Under the moving deck of a driving simulator, each leg's upper fork turns about an axis square to the deck, and this part holds its bearings. Take z = 0 at the underside of a 12.7 mm steel deck plate, downward positive. The plate has a 60.2 mm hole and four M8 threads on a 76 mm circle; the deck's walking surface is at z = −57, on a 6.35 mm plate with a 64 mm hole over each housing. Two taper roller bearings, 25 × 47 × 15, sit with their outer faces at z = 7 and z = −37, with a 38 mm lock nut, 7 high, beyond the inner one. A 32 × 52 × 7 shaft seal goes below them and a 47 × 7 cover closes the top. The fork's 58 mm head turns from z = 16 down. The leg pushes or pulls with up to 7.1 kN, 49 mm below the plate. The bearings are regreased in place, indoors. 36 a year are needed.

All the seats share one axis, so this is a turned part, in C45, machined from both ends. The 59.8 mm body fits into the plate's hole, which backs up the screws' grip against side load; its wall outside the bearing cups is 6.4 mm. A 92 × 10 mm flange takes the four screws. If the whole 7.1 kN acts square to the axis, the moment is 349 N m and the most loaded screw sees about 2.6 kN.

Between the cups the bore narrows to 42 mm for 14 mm, which leaves a 2.5 mm shoulder behind each. The cup seats are 46.95 mm, a press fit. The body ends at z = −54, 3 mm below the walking surface.

Grease enters through an M6 nipple thread in the flange's rim, between the outer bearing and the seal. It passes both bearings and leaves by a 4 mm hole behind the inner one, on the opposite side, so fresh grease has to cross both.

The model, in OpenSCAD:

```openscad
// Swivel housing.

$fn = 96;

M6_PITCH = 1;  // ISO 261 coarse
M8_CLEAR = 9;  // ISO 273 medium
LEAD_IN = 0.5;

// 32005 and KM5
od = 47;
w = 15;
seal = 52;
body = 60;
flange = 92;
pcd = 76;
waist = 42;
inner = -37;
nut_h = 7;

CUP_GRIP = 0.05;  // the cups' seats are R7, a press fit
FLANGE_T = 10;
BEARING_TOP = 7;
BOSS_TOP = 14.5;
END_COVER_H = 7;
// grease enters between the outer bearing and its seal
NIPPLE_Z = 5;
NIPPLE_THREAD = 7;
GREASE_WAY = 2.5;
GREASE_ESCAPE = 4;  // air and spent grease leave behind the inner bearing, opposite the nipple

spindle_end = inner - nut_h - 2;
housing_end = spindle_end - 1 - END_COVER_H;

eps = 0.01;

// The profile that a turned piece is revolved from: [diameter, z] upward, outside and inside.
module half_section(outside, inside) {
    polygon([
        for (p = outside) [p[0] / 2, p[1]],
        for (i = [len(inside) - 1 : -1 : 0]) [inside[i][0] / 2, inside[i][1]]
    ]);
}

// A round hole, going depth down from the origin.
module round_hole(d, depth) {
    translate([0, 0, -depth])
        cylinder(d = d, h = depth + eps);
}

// Blind tapped hole, drilled three pitches deeper than the thread.
module tapped(d, pitch, depth) {
    round_hole(d, depth);
    round_hole(d - pitch, depth + 3 * pitch);
}

module housing_blank() {
    shell = body - 0.2;
    outside = [
        [shell - 1, housing_end],
        [shell, housing_end + LEAD_IN],
        [shell, 0],
        [flange - 1, 0],
        [flange, LEAD_IN],
        [flange, FLANGE_T - LEAD_IN],
        [flange - 1, FLANGE_T],
        [shell, FLANGE_T],
        [shell, BOSS_TOP - LEAD_IN],
        [shell - 1, BOSS_TOP]
    ];

    // Seat of the end cover and the inner cup, waist, seat of the outer cup, seat of the seal.
    cup = od - CUP_GRIP;
    low = inner + w;
    high = BEARING_TOP - w;
    inside = [
        [cup + 1, housing_end],
        [cup, housing_end + LEAD_IN],
        [cup, low],
        [waist, low],
        [waist, high],
        [cup, high],
        [cup, BEARING_TOP - LEAD_IN],
        [cup + 1, BEARING_TOP],
        [seal, BEARING_TOP],
        [seal, BOSS_TOP - LEAD_IN],
        [seal + 1, BOSS_TOP]
    ];

    rotate_extrude($fn = 192)
        half_section(outside, inside);
}

module housing() {
    difference() {
        housing_blank();

        // housing screws
        for (a = [45 : 90 : 315])
            rotate([0, 0, a])
                translate([pcd / 2, 0, FLANGE_T])
                    round_hole(M8_CLEAR, FLANGE_T + eps);

        // grease nipple
        translate([flange / 2, 0, NIPPLE_Z])
            rotate([0, 90, 0]) {
                tapped(6, M6_PITCH, NIPPLE_THREAD);
                round_hole(GREASE_WAY, flange / 2);
            }

        // grease escape
        translate([-body / 2, 0, inner - nut_h / 2])
            rotate([0, -90, 0])
                round_hole(GREASE_ESCAPE, body / 2);
    }
}

housing();
```
